The sealed camera head of a patrol robot needs a lower half that sits on the mast and carries the electronics. Heights are from its lower edge.

- The mast ends in a turned seat, 119.8 mm across and 22 high, with an O-ring at 6 mm and three radial M5 threads at 15 mm. Each M5 screw has a nylon sealing washer under its head, 10 mm across and 1 mm thick.
- The upper half seals on a foam ring at 140 mm, 206.8 across and 4 wide.
- Inside are a camera carrier on three points (54 mm radius, height 135), a circuit board (holes at ±31, ±36, height 66) and a network switch (±45, 0, height 100).
- A 40 mm fan exchanges air with the hollow mast, and three M8 cable sockets face down into it.
- A 250 N push may act 150 mm up.
- Rain, sun, IP65. 100 a year.

So many posts and openings at 100 a year favour printing over a mould. ASA stands sunlight; filling and painting close the layers.

Printing can't hold the socket's fit, so it is milled to 120 mm, 0.2 mm over the seat. A 30° lead-in, 2 mm deep, eases it over the O-ring. A 4 mm floor lands on the seat's end. Under the push it presses there on one side, while the radial screws hold the other side down. Their holes open into the head above the O-ring, so each has a flat 11 mm seat on which the screw's washer seals.

Behind the socket's 3 mm wall the bowl is hollowed out, except for a 16 mm rib at each radial screw. Above the floor the wall thins to 2.5 mm, and widens to 4 mm at the rim for the foam.

Tapered feet carry the camera carrier, and 7 mm posts the board and switch. The floor has a 37 mm fan opening, two 18 mm return holes and three 8.5 mm holes for the sockets.

CAD program (FreeCAD, mm):

```python
"""Head bowl. Its socket is bored to size after printing, and has a lead-in for the mast's O-ring."""

import math
import FreeCAD as App
import Part
from FreeCAD import Vector

GASKET_WIDTH = 4
EAR = 12
PANEL_HOLE = 8.5
HEAD_SOCKET = 22
SCREW_BEARINGS, HEAD_SCREW_Z, HEAD_SCREW_SEAT = (60, 180, 300), 15, 66  # the head is screwed to the mast from outside
HEAD_BORE = 120
HEAD_LEAD_IN = 2
BOWL = [(64, 0), (86, 27), (89, 36), (99, 95), (103.4, 140)]  # radius, height
HEAD_WALL = 2.5
RING_Z = 135
RING_FOOT_R = 54
HEAD_BOARD_HOLES = (31, 36)
HEAD_BOARD_Z = 66
HEAD_FLOOR, HEAD_INLETS = HEAD_SOCKET + 4, {"supply": (-18, 26), "bus": (0, 30), "video": (18, 26)}  # the mast's leads plug in from below
HEAD_FAN, HEAD_FAN_Y, AIR_RETURN = {"size": 40, "screws": 32}, -14, (31, 4, 18)  # it drives the head's air through the aluminium mast
CAMERA_SWITCH, CAMERA_SWITCH_Z = (78, 44, 18), 100
UP = Vector(0, 0, 1)


def polar(radius, degrees):
    return radius * math.cos(math.radians(degrees)), radius * math.sin(math.radians(degrees))


def ring_of(radius, count, start=0):
    return [polar(radius, start + 360 * k / count) for k in range(count)]


def both(points):
    """The points of the left half and their mirror images, in order round the outline."""
    return [*points, *((-p[0], *p[1:]) for p in reversed(points) if p[0])]


def pairs(x, y):
    return [(a, b) for a in (-x, x) for b in (-y, y)]


def ear_holes(width, x, y):
    return [(x + side * (width + EAR) / 2, y) for side in (-1, 1)]


def rod(d, start, end):
    start, end = Vector(*start), Vector(*end)
    return Part.makeCylinder(d / 2, (end - start).Length, start, end - start)


def slab(x, y, z):
    return Part.makeBox(x[1] - x[0], y[1] - y[0], z[1] - z[0], Vector(x[0], y[0], z[0]))


def drill(d, x, y, top, depth):
    """The tool for a flat-bottomed hole down from top; it starts a little above the surface."""
    return rod(d, (x, y, top - depth), (x, y, top + 0.5))


def turned(outline):
    """A piece of revolution about z."""
    points = [Vector(r, 0, z) for r, z in outline]
    face = Part.Face(Part.makePolygon(points + points[:1]))
    return face.revolve(Vector(0, 0, 0), UP, 360)


def bearing_way(bearing):
    """The level direction so many degrees to the left of straight ahead."""
    return Vector(*polar(1, bearing - 90), 0)


def lens_place(bearing, z, radius):
    way = bearing_way(bearing)
    return App.Placement(way * radius + UP * z, App.Rotation(UP.cross(way), UP, way, "ZXY"))


RING_FEET = ring_of(RING_FOOT_R, 3, 30)
HEAD_SCREW_SEATS = [lens_place(b, HEAD_SCREW_Z, HEAD_SCREW_SEAT).toMatrix() for b in SCREW_BEARINGS]
HEAD_FAN_SCREWS = [(side * HEAD_FAN["screws"] / 2, HEAD_FAN_Y - side * HEAD_FAN["screws"] / 2) for side in (-1, 1)]

socket, floor = HEAD_BORE / 2, HEAD_FLOOR
inside = [(socket + HEAD_LEAD_IN * math.tan(math.radians(30)), 0), (socket, HEAD_LEAD_IN), (socket, HEAD_SOCKET), (0, HEAD_SOCKET), (0, floor), (80.5, floor)]
rim_r, rim_z = BOWL[-1]
inside += [(r - HEAD_WALL, z) for r, z in BOWL[2:-1]] + [(rim_r - HEAD_WALL - 0.5, rim_z - 5), (rim_r - GASKET_WIDTH, rim_z - 2), (rim_r - GASKET_WIDTH, rim_z)]
hollow = turned([(socket + 3, 9), (socket + 7, 9), (78.5, HEAD_SOCKET), (78.5, floor), (socket + 3, floor)])

bowl = turned(BOWL + inside[::-1])
ribs = [slab((-8, 8), (-HEAD_SCREW_Z, 8), (-5, 20)).transformed(seat) for seat in HEAD_SCREW_SEATS]
bowl = bowl.cut(hollow.cut(ribs))  # a rib takes each screw
bowl = bowl.cut([rod(d, (0, 0, depth), (0, 0, 20)).transformed(seat) for seat in HEAD_SCREW_SEATS for d, depth in ((5.5, -10), (11, 0))])

posts = [Part.makeCone(8, 5.5, RING_Z - floor, Vector(x, y, floor)) for x, y in RING_FEET]
holes = []
for spots, top in ((pairs(*HEAD_BOARD_HOLES), HEAD_BOARD_Z), (ear_holes(CAMERA_SWITCH[0], 0, 0), CAMERA_SWITCH_Z)):
    posts += [rod(7, (x, y, floor), (x, y, top)) for x, y in spots]
    holes += [drill(2.2, x, y, top, 10) for x, y in spots]
holes += [drill(3.2, x, y, RING_Z, 14) for x, y in RING_FEET]
posts += [rod(7, (x, y, floor - 8), (x, y, floor)) for x, y in HEAD_FAN_SCREWS]

through = floor - HEAD_SOCKET + 1
holes += [drill(d, x, y, floor, through) for x, y, d in [(0, HEAD_FAN_Y, HEAD_FAN["size"] - 3), *both([AIR_RETURN])]]
holes += [drill(2.2, x, y, floor, 9) for x, y in HEAD_FAN_SCREWS]
holes += [drill(PANEL_HOLE, x, y, floor, through) for x, y in HEAD_INLETS.values()]

bowl = bowl.multiFuse(posts).removeSplitter()
result = bowl.cut(holes).removeSplitter()
Part.show(result)
```
